Between the two belt stages of a robot's shoulder drive, one shaft carries a large wheel and a small pinion. Datum: midway between the two side plates, z along the shaft.

- Bearing at +z: bore 6 mm, inner ring 8.2 mm outside, from z = 46.4 to 51.4.
- Bearing at −z: bore 6 mm, inner ring 9.5 mm outside, from z = −46 to −52.
- Wheel: bore 8 mm, hub from z = 20.2 to 28.2, M4 set screws at 24.2.
- Pinion: bore 8 mm, hub from z = −15.5 to −22.5, M4 set screws at −19.
- At stall, the pinion's belt pulls 602 N at z = −31.5, and the shaft carries 4.7 N m.
- Either side plate, with its bearing, must lift off by hand.
- The shaft must not clamp the bearings endways.
- 500 a year.

Stall sizes this shaft. The −z bearing takes about 495 N, 17.5 mm from the pinion's belt, so the 8 mm section sees 495 × 17.5 / 50 = 173 MPa in bending, plus torsion. Soft stainless would be close to yield; 42CrMo4 bar, used as sold, has margin.

The shaft is turned 103.4 mm long. Its journals are ground to 5.99 mm, so they slide in the 6 mm bearings and a plate comes away by hand. Undercuts 0.8 mm wide give the grinding wheel room at the shoulders. These shoulders stop 0.05 mm short of each bearing, which leaves 0.1 mm of float in all.

Two flats, 0.5 mm deep and 10 mm long, lie at z = 24.2 and −19, each under one set screw of its pulley, so the torque doesn't rest on friction alone. Zinc plating covers the body, with the fits masked.

CAD program (CadQuery, mm):

```python
"""Shoulder countershaft."""

import math
import cadquery as cq

SHOULDER_BELT_2_WIDTH = 15
LEAD_IN = 0.3
# bearings: bore, width, flange_t
SMALL = (6, 5, 1.1)  # flanged ball bearing F686ZZ, 6 x 13 x 5
HEAVY = (6, 6, 1.5)  # flanged ball bearing F626ZZ, 6 x 19 x 6, beside the shoulder's output belt: 500 N at stall, static rating 900 N
FLAT = 0.5  # on every shaft that carries a pulley
RIM = 1  # thickness of a bought pulley's flanges
# pulleys: face, hub_l
SHOULDER_WHEEL = (16, 8)  # its belt slides on from the plate's side
SHOULDER_COUNTER_PINION = (16, 7)
TURRET_IN = 47.5
UPPER_IN = 41.5
SLIP = 0.01
COUNTER_D, COUNTER_FLAT_L, COUNTER_FLOAT = 8, 10, 0.1
UNDERCUT, UNDERCUT_W = 0.15, 0.8  # room for the grinding wheel at a shoulder
SHOULDER_HUB_L = 2
BELT_PLAY, WHEEL_GAP = 1, 1.3  # a pulley is this much wider than its belt; a countershaft's wheel stands this far plus RIM from the plate, as it has no flange on that side


def turned(profile):
    """A round piece about z from its half section: (r, z), or (r, z, chamfer) at a corner that is broken."""
    return cq.Workplane("XZ").polyline(broken(profile)).close().revolve(360, (0, 0, 0), (0, 1, 0))


def broken(profile):
    points = []
    for before, (r, z, *cut), after in zip([profile[-1], *profile], profile, [*profile[1:], profile[0]]):
        if not cut:
            points.append((r, z))
        for other in (before, after) if cut else ():
            share = cut[0] / math.dist((r, z), other[:2])
            points.append((r + (other[0] - r) * share, z + (other[1] - z) * share))
    return points


def whole(halves):
    return [(r, -z, *cut) for r, z, *cut in halves[1][::-1]] + halves[0]


def journal(d, shoulder, end):
    neck = d / 2 - UNDERCUT
    return [(neck, shoulder), (neck, shoulder + UNDERCUT_W), (d / 2, shoulder + UNDERCUT_W), (d / 2, end, LEAD_IN), (0, end)]


def shaft_end(d, shoulder, bore, end):
    return [(d / 2, shoulder, 0.2), *journal(bore - SLIP, shoulder, end)]


def hub_end(pulley, belt_z):
    """Where a pulley's hub ends, if the middle of its teeth lies at belt_z and the hub points inward."""
    face, hub_l = pulley
    return belt_z - face / 2 - RIM - hub_l


SHOULDER_Z1, SHOULDER_Z2 = TURRET_IN - WHEEL_GAP - RIM - SHOULDER_WHEEL[0] / 2, UPPER_IN - SHOULDER_HUB_L - (SHOULDER_BELT_2_WIDTH + BELT_PLAY) / 2
SHOULDER_FLATS = [hub_end(SHOULDER_WHEEL, SHOULDER_Z1) + SHOULDER_WHEEL[1] / 2, -hub_end(SHOULDER_COUNTER_PINION, SHOULDER_Z2) - SHOULDER_COUNTER_PINION[1] / 2]


def counter_end(inside, bearing):
    """It slides in its bearing, so that a plate lifts off by hand."""
    bore, width, flange_t = bearing
    return shaft_end(COUNTER_D - SLIP, inside - flange_t - COUNTER_FLOAT / 2, bore, inside - flange_t + width)


SHOULDER_SHAFT = (counter_end(TURRET_IN, SMALL), counter_end(TURRET_IN, HEAVY))

flats = (
    cq.Workplane("XY")
    .pushPoints([(COUNTER_D - FLAT, 0, z) for z in SHOULDER_FLATS])
    .box(COUNTER_D, COUNTER_D, COUNTER_FLAT_L)
)

result = turned(whole(SHOULDER_SHAFT)).cut(flats)
```
